A prosthetic knee's damper hangs in the shin frame on one cross pin and rocks on it by 2° at each step.

Working outward from the mid-plane, both sides are alike:
- the damper's composite bush, 8 mm bore, from 11.4 to 20.9 mm
- the frame's aluminium ear, bored 7.96 mm, from 21 to 28.3 mm
- beyond that, a counterbore of 10.2 mm, open to the outside

The pin must turn only in the bushes, never in the ears, and must not work its way out sideways. Service staff need to remove it.

In an overload the damper pulls on the pin with 5.5 kN, shared by the two bushes. Rain and sweat reach it. The yearly need is 400.

Bending decides the steel. Each bush passes 2.75 kN to its ear, 8.5 mm further out, which makes 23 N m. Even if all of that reached the end that is bored for a screw, where the section modulus is only 42 mm³, the stress would be some 550 MPa. Hardened stainless 420 carries that and resists sweat. The pin is turned, hardened and ground.

Its 7.98 mm diameter is 0.02 mm over the ears' bore and 0.02 mm under the bushes'. So it is a light press fit in the frame and free in the damper. The leading end tapers over 1 mm, to start in the ears.

One end has a 10 mm head, 1.3 mm thick, which stops in its counterbore. A 3 mm hexagon socket in it holds the pin still. The other end is tapped M5 for a retaining screw. The pin stands 0.05 mm proud of the ear there, so the screw tightens on steel and doesn't pull the ears together.

CAD program (build123d, mm):

```python
"""Pivot pin."""

import math
from build123d import *

PIVOT_D = 8
PIN_HEAD_D, PIN_HEAD_T, PIN_SEAT_Y, PIN_KEY = 10, 1.3, 28.3, 3
LEAD_IN = 30
KEY_DEPTH = 2.5


def half_section(points):
    """The face (radius, z) that a round piece is revolved from; a point with a third number ends an arc of that radius."""
    corners = [Vector(p[0], 0, p[1]) for p in points]
    edges = []
    for a, b, p in zip(corners[-1:] + corners, corners, points):
        if len(p) == 2:
            edges.append(Edge.make_line(a, b))
        else:
            sag = p[2] - math.copysign(math.sqrt(p[2] ** 2 - (b - a).length ** 2 / 4), p[2])
            edges.append(Edge.make_three_point_arc(a, (a + b) / 2 + Vector((b - a).Z, 0, -(b - a).X).normalized() * sag, b))
    return Face(Wire(edges))


def port(steps, point=True, sealed=False):
    """The room of a stepped drilling, down -z from its face; it ends in the drill's 140 degree point. A sealed one has a lead-in to its third step, for the O-ring."""
    points, top = [(0, 0)], 0
    for k, (d, depth) in enumerate(steps):
        lead = (points[-1][0] - d / 2) / math.tan(math.radians(LEAD_IN)) if sealed and k == 2 else 0
        points += [(d / 2, -top - lead), (d / 2, -depth)]
        top = depth
    return Solid.revolve(half_section([*points, (0, -top - point * steps[-1][0] / 2 * math.tan(math.radians(20)))]), 360, Axis.Z)


def facing(origin, way):
    """The place on a face whose outward normal is way."""
    return Plane(origin=origin, z_dir=way).location


DOWN = (0, 0, -1)
PIN_END = PIN_SEAT_Y + 0.05  # the screw tightens on the pin, not on the ears
PIVOT_PIN = [(0, -PIN_END), (PIVOT_D / 2 - 0.5, -PIN_END), (PIVOT_D / 2 - 0.01, -PIN_END + 1), (PIVOT_D / 2 - 0.01, PIN_SEAT_Y), (PIN_HEAD_D / 2, PIN_SEAT_Y), (PIN_HEAD_D / 2, PIN_SEAT_Y + PIN_HEAD_T - 0.3),
             (PIN_HEAD_D / 2 - 0.3, PIN_SEAT_Y + PIN_HEAD_T), (0, PIN_SEAT_Y + PIN_HEAD_T)]
PIN_PORT = [(5, 10), (4.2, 13)]  # M5

with BuildPart() as pin:
    revolve(half_section(PIVOT_PIN), Axis.Z)
    with Locations(facing((0, 0, -PIN_END), DOWN)):
        add(port(PIN_PORT), mode=Mode.SUBTRACT)
    with BuildSketch(Plane.XY.offset(PIN_SEAT_Y + PIN_HEAD_T)):
        RegularPolygon(PIN_KEY / 2 + 0.03, 6, major_radius=False)
    extrude(amount=-KEY_DEPTH, mode=Mode.SUBTRACT)
    with Locations((0, 0, PIN_SEAT_Y + PIN_HEAD_T)):
        add(port([(PIN_KEY + 0.1, KEY_DEPTH + 1)]), mode=Mode.SUBTRACT)  # room for the broach's chips

result = pin.part
```
